This is the front corner post on the lock side of a battery cabinet, welded between a bottom ring at 117 mm above the floor and a top ring at 1,368.5 mm, both 60 mm deep at the corner. Take the cabinet's side and front faces as datums. The post's inner face, 22 mm from the side, receives two M5 screws 35 mm behind the front, at heights 1,235 and 1,340. They hold a steel cover plate and earth it to the frame through their threads. The door's latch tongue, 3 mm thick and 18 mm wide, turns down into the post about a spindle 41 mm from the side at height 834; its tip ends 12 mm from the side and its front face 12 mm behind the front. It must catch a door standing 3 mm proud and hold about 80 N of seal pressure. Four corner posts share this footprint, 8,000 a year in all, 2,000 of them on the lock side. The shop's folding punches cannot enter so narrow a section.

A 22 x 60 mm channel, open to the rear, gives a front face for the door seal and an inner wall for latch and screws. As folding is ruled out and 8,000 posts share the section, I roll-form it from 2 mm DC01. The flat strip is punched first.

The latch needs no separate keeper: its slot is cut in the inner wall. The slot is 42 mm high, from 12 mm below the spindle's height to 30 mm above it. At the bottom its front edge lies 12 mm behind the post's face, where the tongue rests. Going up, the edge slopes forward by 3.5 mm over 21 mm, so the descending tongue catches a door that is still proud and draws it in. The 6 mm width at rest leaves 3 mm behind the tongue.

The two M5 holes are tapped straight into the wall, which gives two and a half turns of thread. The post is powder-coated with the welded frame, with both threads plugged: they must stay bare, as the cover plate is earthed through them.

The model, in OpenSCAD:

```openscad
/*
Lock post.

x = 0 is the middle of the post; the cabinet's side face lies at x = 11 and the
post's inner face at x = -11. y runs back from the front face, z up from the floor.
*/

$fn = 96;
eps = 0.01;

HEIGHT = 1400;
FLOOR_GAP = 87;
T_FRAME = 2;
T_SHEET = 1.5;
RING_H = 30;
POST_W = 22;
POST_D = 60;
RING_TOP = HEIGHT - T_SHEET;
POST_Z = [FLOOR_GAP + RING_H, RING_TOP - RING_H];
COVER_Y = 20;
COVER_FLANGE = 30;
PLATE_SCREW_Z = [1235, 1340];
HANDLE_Z = 834;
CAM_GRIP = 12;
CAM_DRAW = 3.5;

COVER_TAPS = [for (z = PLATE_SCREW_Z) [COVER_Y + COVER_FLANGE / 2, z]];

// Rectangle centred on x, with its two corners at y = 0 rounded.
module front_rounded(w, d, r) {
    hull() {
        for (side = [-1, 1])
            translate([side * (w / 2 - r), r])
                circle(r);
        translate([-w / 2, r])
            square([w, d - r]);
    }
}

// Roll-formed U channel, open to +y, with an inside radius of one thickness.
module post_section() {
    length = POST_Z[1] - POST_Z[0];
    translate([0, 0, POST_Z[0]])
        linear_extrude(length)
            difference() {
                front_rounded(POST_W, POST_D, 2 * T_FRAME);
                translate([0, T_FRAME])
                    front_rounded(POST_W - 2 * T_FRAME, POST_D - T_FRAME + eps, T_FRAME);
            }
}

module taps() {
    for (p = COVER_TAPS)
        translate([-POST_W, p[0], p[1]])
            rotate([0, 90, 0])
                cylinder(h = POST_W, d = 5);
}

// the cam's slot, whose ramp draws the door in
module cam_slot() {
    translate([-POST_W, CAM_GRIP, HANDLE_Z])
        rotate([90, 0, 90])
            linear_extrude(POST_W)
                polygon([[0, -12], [0, 0], [-CAM_DRAW, 21], [-CAM_DRAW, 30], [6, 30], [6, -12]]);
}

difference() {
    post_section();
    taps();
    cam_slot();
}
```
